- Finger knob of a micrometer's force-limiting ratchet. It turns a pawl ring, houses its spring, and runs on a fixed stem.
- Datum: thimble's rear face, z = 0, positive to the rear.
- Stem body: collar Ø8.7 ending at z = 3.5; pilot Ø7.1 to z = 5.4; stem Ø3.1 ending at z = 15.5.
- Toothed ring Ø7, z = 5.4 to 8, not touched by the knob.
- Pawl ring: Ø6.0 with two ears, 6.7 across and 1.8 wide; back at z = 10. It slides 0.5 to the rear at each click and must turn with the knob.
- Spring: Ø5.8, fitted length 4.4, behind the pawl ring; up to 3.9 N.
- Retained by a washer Ø5 × 0.3 on the stem's end, under a screw head Ø4 × 1.6.
- Oily fingers; a 100 N sideways knock.
- 5,000 a year.

The inside is a stack of steps, turned in one setting from the mouth. A 7.2 mm bore runs on the pilot and clears the toothed ring. A 6.2 mm bore then guides pawl ring and spring to a floor at z = 14.4, which gives the spring its 4.4 mm.

Two keyways, 6.9 mm across and 2.0 mm wide, are broached through the mouth. They end at z = 10.8, so the pawl ring has 0.8 mm to retreat against the 0.5 it needs.

A web about 1 mm thick, with a 3.2 mm hole, takes the spring's thrust on the washer. It stops 0.05 mm short of the stem's end, so the clamped washer leaves the knob free. A 5.2 mm recess sinks washer and screw head.

Outside, a 9.5 mm diamond knurl gives oily fingers a hold, and the neck matches the 8.7 mm collar. The knob is free-cutting steel with satin chrome.

The model, in CadQuery:

```python
"""Knob. z = 0 is its mouth, 3.6 behind the thimble's rear face, and +Z points to the rear.

KNOB_Z, KNOB_STEP, KNOB_FLOOR, PILOT_END, STEM_END and PAWL_BACK count from the thimble's rear face, KNOB_GRIP from the mouth.
"""

from math import pi, radians, tan
import cadquery as cq

KNURL_ANGLE, KNURL_DEPTH = 30, 0.25  # rolled diamond knurl
NECK_D = 8.7
KNOB_Z, KNOB_L, KNOB_D, KNOB_GRIP, KNOB_STARTS, KNOB_END_D = 3.6, 13.9, 9.5, (3.6, 13), 36, 7.7
KNOB_MOUTH, KNOB_BORE, KNOB_STEP, KNOB_FLOOR, KNOB_SINK_D = 7.2, 6.2, 8.2, 14.4, 5.2
PILOT_END = 5.4
STEM_D = 3.1
STEM_END = 15.5
RING_L = 2
RATCHET_PLAY = 0.1
RING_PLAY = 0.2
EARS_L, EAR_W, PAWL_TRAVEL = 6.7, 1.8, 0.8
TOOTH_H = 0.6
PAWL_BACK = PILOT_END + 2 * RING_L + TOOTH_H


def half_section(*points):
    """A profile to revolve about Z, from (diameter, z) corners."""
    return cq.Workplane("XZ").polyline([(d / 2, z) for d, z in points]).close()


def pyramid(foot, tip):
    """A solid from the corners of its foot and its tip."""
    sides = [(a, b, tip) for a, b in zip(foot, foot[1:] + foot[:1])]
    faces = [cq.Face.makeFromWires(cq.Wire.makePolygon([cq.Vector(*p) for p in corners], close=True))
             for corners in [foot, *sides]]
    return cq.Solid.makeSolid(cq.Shell.makeShell(faces))


def knurled(blank, d, start, end, starts):
    """The blank with its largest diameter rolled into staggered rows of diamonds."""
    root = d / 2 - KNURL_DEPTH
    half = pi * root / starts
    rows = round((end - start) * tan(radians(KNURL_ANGLE)) / half)
    step, land = (end - start) / rows, 0.98
    x = root - 0.05
    diamond = pyramid([(x, -land * half, 0), (x, 0, -land * step), (x, land * half, 0), (x, 0, land * step)],
                      (d / 2, 0, 0))
    diamonds = [diamond.moved(cq.Location((0, 0, start + row * step), (0, 0, 1), 360 * (k + row / 2) / starts))
                for row in range(1, rows) for k in range(starts)]
    core = cq.Workplane("XY").circle(root).extrude(2 * end, both=True)
    return blank.intersect(core).union(cq.Workplane("XY").newObject(diamonds))


def smooth_knob():
    step, floor, seat = (z - KNOB_Z for z in (KNOB_STEP, KNOB_FLOOR, STEM_END - RATCHET_PLAY / 2))
    hole, (start, end) = STEM_D + RATCHET_PLAY, KNOB_GRIP
    knob = half_section((KNOB_MOUTH, 0), (NECK_D, 0), (NECK_D, start), (KNOB_D, start + (KNOB_D - NECK_D) / 2), (KNOB_D, end),
                        (KNOB_END_D, KNOB_L), (KNOB_SINK_D, KNOB_L), (KNOB_SINK_D, seat), (hole, seat), (hole, floor),
                        (KNOB_BORE, floor), (KNOB_BORE, step), (KNOB_MOUTH, step)).revolve(360, (0, 0, 0), (0, 1, 0))
    # keyways for the pawl's ears
    keyways = (cq.Workplane("XY").rect(EARS_L + RING_PLAY, EAR_W + RING_PLAY)
               .extrude(PAWL_BACK + PAWL_TRAVEL - KNOB_Z))
    return knob.cut(keyways)


result = knurled(smooth_knob(), KNOB_D, *KNOB_GRIP, KNOB_STARTS)
```
